- Job: hold the electrical plug in the inner end of a drone's removable arm, and keep the arm's wires off the bolt that crosses it.
- Datum: the tube's inner end. The tube is 30 mm outside and 28 mm inside. It slides into a 30.1 mm bore, inner end first, so nothing on that end may stand out past the tube.
- The plug's body is 20 mm in diameter and 14 mm long, with one flat 7.5 mm from its axis. Its 26 mm flange must sit 2 mm outside the tube's end.
- An M4 bolt crosses the tube 121 mm in, square to the direction that the plug's flat faces. It sets the plug's angle.
- The bolt's wing nut squeezes the thin tube, which needs backing.
- Two 4 mm power wires and one 2.6 mm signal cable must pass the bolt.
- The arm is plugged in by pushing it home by hand. -5 to 45 °C.
- 320 a year.

Plug and bolt are 121 mm apart but must agree in angle, so I join them by one long sleeve, 27.7 mm outside with a 1.2 mm wall. It is bonded in the tube with 0.15 mm of room all round.

At the inner end a 2 mm flange stops on the tube and carries the plug's flange. Behind it, a seat with a matching flat holds the plug's body, with 0.15 mm of play. The plug is glued in, or it could stay behind in its socket when the arm is drawn out.

At the bolt, a web 8 mm thick spans the bore. The bolt runs inside it through a 4.5 mm hole, so no wire can touch the thread, and the web props the tube against the wing nut. About 8.6 mm stays free on each side: power wires on one, signals on the other.

Such an inside is hard to mill but easy to print. It is printed solid in ASA, standing on its flange. The web begins as a 45 degree arch from the walls, and needs no support.

The part in OpenSCAD (millimetres):

```openscad
// Root insert. Lines the arm's root, and carries its plug in a keyed seat. The cross bolt, which clocks it, goes through a solid web that backs the tube and walls the wires off from the thread

$fn = 96;
eps = 0.01;

CLEAR_M4 = 4.5;  // clearance hole for M4
LEAD_IN = 0.4;
LINER_IN = 234;
BUSH_L = 6;
BUSH_PLAY = 0.15;
TUBE_D = 30;
COLLAR_D = 35;
CROSS_R = 368;
INSERT_D = 27.7;
INSERT_WALL = 1.2;
INSERT_FLANGE = 2;
INSERT_WEB = [8, 16];
PLUG_D = 20;
PLUG_FLAT = 7.5;
PLUG_L = 14;
PLUG_FLANGE = [26, 1.5];
MATE_GAP = 2;
TUBE_IN = LINER_IN + BUSH_L + 2 * PLUG_FLANGE[1] + MATE_GAP + INSERT_FLANGE;

r = INSERT_D / 2;
bore = r - INSERT_WALL;
seat = PLUG_D / 2 + BUSH_PLAY;
flange = TUBE_D / 2 - 0.2;
bolt = CROSS_R - TUBE_IN;
apex = bolt - INSERT_WEB[1] / 2;
end = bolt + INSERT_WEB[1] / 2;

module cross_hole(z, d) {
    translate([0, 0, z])
        rotate([90, 0, 0])
            cylinder(d = d, h = 2 * COLLAR_D, center = true);
}

module web() {
    intersection() {
        rotate([90, 0, 90])
            linear_extrude(INSERT_WEB[0], center = true)
                polygon([[-r, apex - r], [0, apex], [r, apex - r], [r, end], [-r, end]]);  // a pointed arch, which prints without support
        cylinder(r = r - INSERT_WALL / 2, h = end + eps);
    }
}

module shell() {
    rotate_extrude()
        polygon([
            [seat, -INSERT_FLANGE],
            [flange - LEAD_IN, -INSERT_FLANGE],
            [flange, LEAD_IN - INSERT_FLANGE],
            [flange, 0],
            [r, 0],
            [r, end - LEAD_IN],
            [r - LEAD_IN, end],
            [bore, end],
            [bore, PLUG_L],
            [seat, PLUG_L - INSERT_FLANGE]
        ]);
}

// The flat in the seat, which keys the plug.
module key() {
    translate([0, 0, -INSERT_FLANGE])
        linear_extrude(PLUG_L)
            intersection() {
                circle(seat + eps);
                translate([PLUG_FLAT + BUSH_PLAY, -PLUG_D])
                    square(2 * PLUG_D);
            }
}

difference() {
    union() {
        web();
        shell();
        key();
    }
    cross_hole(bolt, CLEAR_M4);
}
```
